- Short beam in a shredder's stand. It supports the plate to which the gearbox's torque bracket is screwed.
- Datum: the point on the stand's top plane straight below the bracket's pin; x points to the drive end.
- It fits between two cross members, 80 mm high and flush with the top plane. Their facing sides are at x = -158 and x = 67.
- The seat plate lies on top. Four of its M16 threads are over this rail, at x = -112 and x = 0, each 30 mm to either side of the centreline. They are drilled and tapped in place, and the screws come 4.5 mm through.
- A long rail of the stand runs alongside, 75 mm from the centreline.
- Load: 3,030 Nm / 0.289 m = 10.5 kN at the pin in a jam, upward while shredding and downward in reverse.
- Surroundings: dust, and hosing nearby.
- Quantity: 120 a year.

Four threads need free space beneath them, and the spacing of those threads sets the width.

- **Section:** S235 tube, 120 mm wide, 80 mm high, 6 mm wall. An 80 mm wide tube would have its side walls 34 to 40 mm from the centreline, where the 18 mm holes reach 39 mm. At 120 mm the holes stay 15 mm clear of the walls.
- **Length:** sawn square to 225 mm, to fit between the two cross members.
- **Holes:** four of 18 mm, through top and bottom, directly under the threads. They take the M16 tap and the screw tips, and swarf drops out below.
- **Strength:** the pin stands right over one pair of holes. There the moment is 10.5 x 158 x 67 / 225 = 494 Nm, and the drilled section has 40.5 cm³: 12 MPa, without help from the seat plate.
- A 4 mm hole is drilled in the middle of the underside. It is the stand's usual vent for tubes that are welded shut; this one could do without it, as the 18 mm holes let the air out.

The part in CadQuery (millimetres):

```python
"""Seat rail. The origin is the middle of the tube: x = -45.5 from the brief's datum, and 40 mm below it. The axes point the same way."""

import cadquery as cq

TUBE = 80
STAND_SECTION = (TUBE, TUBE, 6, 8)
SEAT_SECTION = (120, *STAND_SECTION[1:])  # under the torque bracket
STAND_L = 1300
STAND_X = 195
CROSS_RAIL_X = 500
TAP_ROOM_D = 18  # holes under the seat plate's threads, for the tap, its swarf and the screw's tip
VENT_D = 4  # the stand's usual vent for closed tubes; this one is also open through its 18 mm holes
LEG_X = (STAND_L - TUBE) / 2
SEAT_L = STAND_X + LEG_X - CROSS_RAIL_X - TUBE
SEAT_X = CROSS_RAIL_X + (TUBE + SEAT_L) / 2
PIN_X = 698
BRACKET_SCREWS = [(x, y) for x in (-112, 0, 112) for y in (-30, 30)]

SEAT_RAIL_HOLES = [(PIN_X + x - SEAT_X, y) for x, y in BRACKET_SCREWS[:4]]
length = SEAT_L

wide, high, wall, corner = SEAT_SECTION
bore = (
    cq.Workplane("XY")
    .box(length, wide - 2 * wall, high - 2 * wall)
    .edges("|X")
    .fillet(corner - wall)
)
tap_room = (
    cq.Workplane("XY")
    .pushPoints(SEAT_RAIL_HOLES)
    .circle(TAP_ROOM_D / 2)
    .extrude(high, both=True)
)
# a square-cut rail is vented underneath
vent = cq.Workplane("XY").circle(VENT_D / 2).extrude(-wide)

result = (
    cq.Workplane("XY")
    .box(length, wide, high)
    .edges("|X")
    .fillet(corner)
    .cut(bore)
    .cut(tap_room)
    .cut(vent)
)
```
